On top of a small drone, a thin mast holds the satellite receiver and compass. This part carries the mast between two supports on the frame. All positions are from the mast's axis.

- Supports: two flat tops, each 8 mm wide and 38 mm long fore and aft, lying 16 to 24 mm to either side. Each has two M3 threads, 20 mm out and 13 mm ahead and behind.
- Mast foot: 15 mm round, standing on top, with two M2.5 threads in its sole, 5 mm ahead and behind. They are reached from below.
- Load: a 5 N sideways knock 155 mm up the mast, or 0.78 N m.
- The compass is 130 mm above, so the part must not be magnetic.
- Outdoors in dry weather; ten a year.

Bending decides little here. The knock puts half of 0.78 N m into each side of the plate. Across the middle, less the two foot holes, the section is 32.6 x 2.28 mm, and the stress about 14 MPa. Aluminium 6061-T6 carries that easily and leaves the compass alone.

So the plate stays a plain rectangle of 2.28 mm stock, 48 x 38 mm, flush with the outer edges of both supports and resting on their full length. It is milled flat with all its holes, then tumbled and anodised against weather.

Four 3.2 mm holes match the supports and two 2.7 mm holes the foot. This clearance lets the mast be set square before tightening. The corners have a 3 mm radius.

CAD program (CadQuery, mm):

```python
"""Mast plate."""

import cadquery as cq

M25_CLEAR = 2.7
M3_CLEAR = 3.2
THIN = 2.28
RAIL_X = 30
SADDLE_L = 38
SADDLE_SCREW = (10, 13)
MAST_PLATE = (48, SADDLE_L)
FOOT_SCREWS = 10

result = (
    cq.Workplane("XY")
    .rect(*MAST_PLATE)
    .extrude(THIN)
    .edges("|Z")
    .fillet(3)
)

saddle_holes = (
    cq.Workplane("XY")
    .rarray(2 * (RAIL_X - SADDLE_SCREW[0]), 2 * SADDLE_SCREW[1], 2, 2)
    .circle(M3_CLEAR / 2)
    .extrude(THIN)
)
foot_holes = (
    cq.Workplane("XY")
    .polarArray(FOOT_SCREWS / 2, 90, 360, 2)
    .circle(M25_CLEAR / 2)
    .extrude(THIN)
)

result = result.cut(saddle_holes).cut(foot_holes)
```
